A toddler presses this square key and it lights up red from a lamp below. Heights are from the top of the circuit board under it, on the key's centre line.

The deck above has an opening of 21.4 x 22.4 mm. Its underside is at 5.3 mm and the raised rim round the opening ends at 9 mm. A rubber button, 4.4 mm across and 5 mm high, stands in the middle of the board; it makes contact after 0.55 mm and pushes the key back up. Keep it pressed by about 0.15 mm at rest, so that nothing rattles. The lamp sits beside it. The board is 14 x 40 mm, long in the direction of the opening's 22.4 mm, and is screwed up against two bosses of the deck, 4.6 mm across and 16 mm either side of the middle.

Stop the key after 1.3 mm. A child may lean on it with 110 N, and that must not go through the rubber. It must not come out upward. We need 100,000 a year.

Light has to come through a part that a child can also stand a hand on, so the key is clear red PC, injection moulded as an open cap with 1.6 mm walls. It is 21 x 22 mm, 0.2 mm clear of the opening on each side, and its top stands 3.7 mm above the rim, where a small finger finds it.

Two tabs reach 1.6 mm past the opening under the deck and keep the key in. Two feet end 1.3 mm above the board. Under a full lean they land on it and carry the load: 110 N / 10.3 mm² = 11 MPa. The rubber only feels the stroke.

A cross-shaped stem in the middle presses the button by 0.15 mm at rest. Fine ridges under the top, 0.5 mm high, spread the lamp's light so that it doesn't show as one bright dot.

CAD program (CadQuery, mm):

```python
"""Saw key. Z counts from the floor under the bench; the top of the circuit board, the brief's zero, is at KEY_BOARD_Z."""

import cadquery as cq

SHELL = 2.2
THIN = 1.6
DRAFT, LEAST = 1.0, 0.55  # degrees: outside faces; ribs and bores
DECK = 105
UNDER = DECK - SHELL
KEY_H = 5
KEY_PRELOAD = 0.15
KEY_TOP = 110.2
KEY_TRAVEL = 1.3
KEY_RIM = UNDER - 1.5
KEY_BOARD_Z = 97.5


def level(z):
    return cq.Workplane("XY", origin=(0, 0, z))


def rounded(w, h, r):
    return cq.Sketch().rect(w, h).vertices().fillet(r).reset()


def key_plan(grow=0):
    return rounded(21 + 2 * grow, 22 + 2 * grow, 2.5 + grow)


def cross(length, width, r):
    a, b = length / 2, width / 2
    points = [
        (a, -b), (a, b), (b, b),
        (b, a), (-b, a), (-b, b),
        (-a, b), (-a, -b), (-b, -b),
        (-b, -a), (b, -a), (b, -b),
    ]
    wire = cq.Wire.makePolygon([cq.Vector(x, y, 0) for x, y in points], close=True)
    return (
        cq.Sketch()
        .face(wire)
        .vertices(">X or <X or >Y or <Y")
        .fillet(0.45 * width)
        .reset()
        .vertices(cq.selectors.BoxSelector((-width, -width, -1), (width, width, 1)))
        .fillet(r)
        .reset()
    )


def make_saw_key():
    rim, half = KEY_RIM, 11
    ceiling = KEY_TOP - THIN

    cap = level(rim).placeSketch(key_plan()).extrude(KEY_TOP - rim, taper=DRAFT)
    cap = cap.faces(">Z").edges().fillet(1.6)
    cap = cap.union(level(rim).placeSketch(rounded(7, 2 * half + 3.6, 1)).extrude(UNDER - rim, taper=DRAFT))
    cap = cap.cut(level(rim).placeSketch(key_plan(-THIN)).extrude(ceiling - rim, taper=LEAST))

    feet = (
        level(rim)
        .pushPoints([(0, k * (half - 0.6)) for k in (-1, 1)])
        .rect(4, 1.4)
        .extrude(KEY_BOARD_Z + KEY_TRAVEL - rim, taper=DRAFT)
    )
    cap = cap.union(feet)

    # a post that has the sketch's size at its tip, and thickens toward its root
    tip = KEY_BOARD_Z + KEY_H - KEY_PRELOAD
    cap = cap.union(level(tip).placeSketch(cross(4.4, 1.2, 0.2)).extrude(KEY_TOP - 1 - tip, taper=-LEAST))

    # prisms that spread the lamp's light
    steps = [2.6 * k for k in (-3, -2, 2, 3)]
    cap = cap.union(level(ceiling).pushPoints([(s, 0) for s in steps]).rect(1.4, 16).extrude(-0.5, taper=30))
    cap = cap.union(level(ceiling).pushPoints([(0, s) for s in steps]).rect(7, 1.4).extrude(-0.5, taper=30))
    return cap


result = make_saw_key()
```
